Water pressure tries to push a diverter cartridge out of a tap's body. This nut holds it in, underneath the knob. Heights are from the cartridge's shoulder, outward.

- Cartridge: shoulder 20.9 mm across; above it a neck of 11.3 mm, up to 9.6 mm.
- Body: M23 × 1 internal thread, reaching past the shoulder on both sides.
- Knob: a stop rib sweeps over the nut, beyond 10.6 mm radius and above 5.9 mm.
- A clip 11 mm across sits on the spindle at 9.8 mm.
- Load: 866 N at 25 bar proof pressure.
- Tightened to 5 Nm, and undone for service, with a common spanner or socket.
- Hidden and normally dry. 30,000 a year.

The knob's rib decides the shape. Whatever is wide must end below 5.9 mm, and whatever stands higher must stay within 10.6 mm radius.

So the threaded part is a disc 5.5 mm thick, 0.4 mm under the rib. Above it stands a 14 mm hexagon, 3.5 mm high, with its corners turned to 16 mm. At 8 mm radius it clears the rib by more than 2.5 mm and still takes a socket. Its top, at 9 mm, lies under the clip.

The bore is 11.5 mm, 0.1 mm clear of the cartridge's neck on each side. That leaves 1.25 mm of brass behind the flats, enough for 5 Nm.

The nut is turned from CW617N brass bar and the hexagon is milled. Both ends of the thread are chamfered by 0.7 mm so that it starts easily in the body. Nobody sees it, so it is not plated.

The model, in CadQuery:

```python
"""Diverter nut."""

import math

import cadquery as cq

BOSS_THREAD = 23
LEAD = 0.7
DISC_FLOOR = 7
COLLAR_H = 29
SHELL_NECK = 11.3
SHELL_TOP = 16.5
GLAND_STEP, GLAND_TOP, GLAND_CORNERS, GLAND_BORE = COLLAR_H - DISC_FLOOR - SHELL_TOP, 9, 16, SHELL_NECK + 0.2  # its nut, tightened to 5 Nm
GLAND_OUT = [(BOSS_THREAD - 2 * LEAD, 0), (BOSS_THREAD, LEAD), (BOSS_THREAD, GLAND_STEP - LEAD), (BOSS_THREAD - 2 * LEAD, GLAND_STEP),
             (GLAND_CORNERS, GLAND_STEP), (GLAND_CORNERS, GLAND_TOP - 0.4), (GLAND_CORNERS - 0.8, GLAND_TOP)]
GLAND_HEX = (14, GLAND_STEP, GLAND_TOP - GLAND_STEP)


def turned(outside, bore):
    """Round piece from (diameter, z) corners, with a plain bore."""
    corners = outside + [(bore, outside[-1][1]), (bore, outside[0][1])]
    return (
        cq.Workplane("XZ")
        .polyline([(d / 2, z) for d, z in corners])
        .close()
        .revolve(360, (0, 0), (0, 1))
    )


def hexagon_waste(flats, start, length):
    radius = flats / 2 / math.cos(math.pi / 6)
    corners = [(radius * math.cos(i * math.pi / 3), radius * math.sin(i * math.pi / 3)) for i in range(6)]
    return (
        cq.Workplane("XY", origin=(0, 0, start))
        .circle(flats)
        .polyline(corners)
        .close()
        .extrude(length)
    )


result = turned(GLAND_OUT, GLAND_BORE).cut(hexagon_waste(*GLAND_HEX))
```
